Five of these run from front to rear in each kiosk frame, in a clear length of 916 mm between the front and rear members; that makes 1,500 a year. Three lie side by side in the base under a tray that holds up to 100 kg, with their tops 6 mm above those of the front and rear members. The outer two of these also stand on castor plates centred 48 mm from each end, and take up to 1,600 N there when the cabinet rocks onto two castors. The castors swivel, and their wheels stand 37 mm off the plate's middle. The other two lie at deck height and carry three crosswise bearers with 60 kg between them. The frame is moved often and mopped around.

A castor's wheel that has swivelled inward stands 48 + 37 = 85 mm from the rail's end. Rocking on it bends the rail by up to 1,600 × 0.085 = 136 N m. The middle base rail may carry half the tray, 490 N spread over 916 mm, which gives 490 × 0.916 / 8 = 56 N m.

A steel tube 40 wide, 30 high and 2 thick has a section modulus of about 2,340 mm³. The worse case is then 58 MPa, far below the 235 MPa at which the steel yields. Laid flat, the tube gives tray and castor plate a 40 mm face and takes little height.

The ends are sawn square and butt against their neighbours, ready for welding. In the base, though, the rail stands 6 mm above the front and rear members, so each end keeps an open slot 4 mm high that this weld can't close. It can stay open. The kiosk's steel skin has a closed floor, whose upper face is 81.5 mm above the ground, and the slot begins at 111.5 mm, so it lies inside the skin and 30 mm above that floor, where mop water doesn't reach. There are no holes. All five places take the same piece, cut at one setting of the saw's stop.

CAD program (CadQuery, mm):

```python
"""Long rail."""

import cadquery as cq

FRONT_T = 2
REAR_Y = 998
TUBE_W = 40
TUBE_H = 30
TUBE_T = 2
TUBE_R = 4
RAIL_Y = (FRONT_T + TUBE_W, REAR_Y - TUBE_W)


def box_tube(length, w=TUBE_W, h=TUBE_H):
    """Stock tube about the origin: w lies along x in long rails."""
    bore = (
        cq.Workplane("XY")
        .box(w - 2 * TUBE_T, length, h - 2 * TUBE_T)
        .edges("|Y")
        .fillet(TUBE_R - TUBE_T)
    )
    return cq.Workplane("XY").box(w, length, h).edges("|Y").fillet(TUBE_R).cut(bore)


result = box_tube(RAIL_Y[1] - RAIL_Y[0])
```
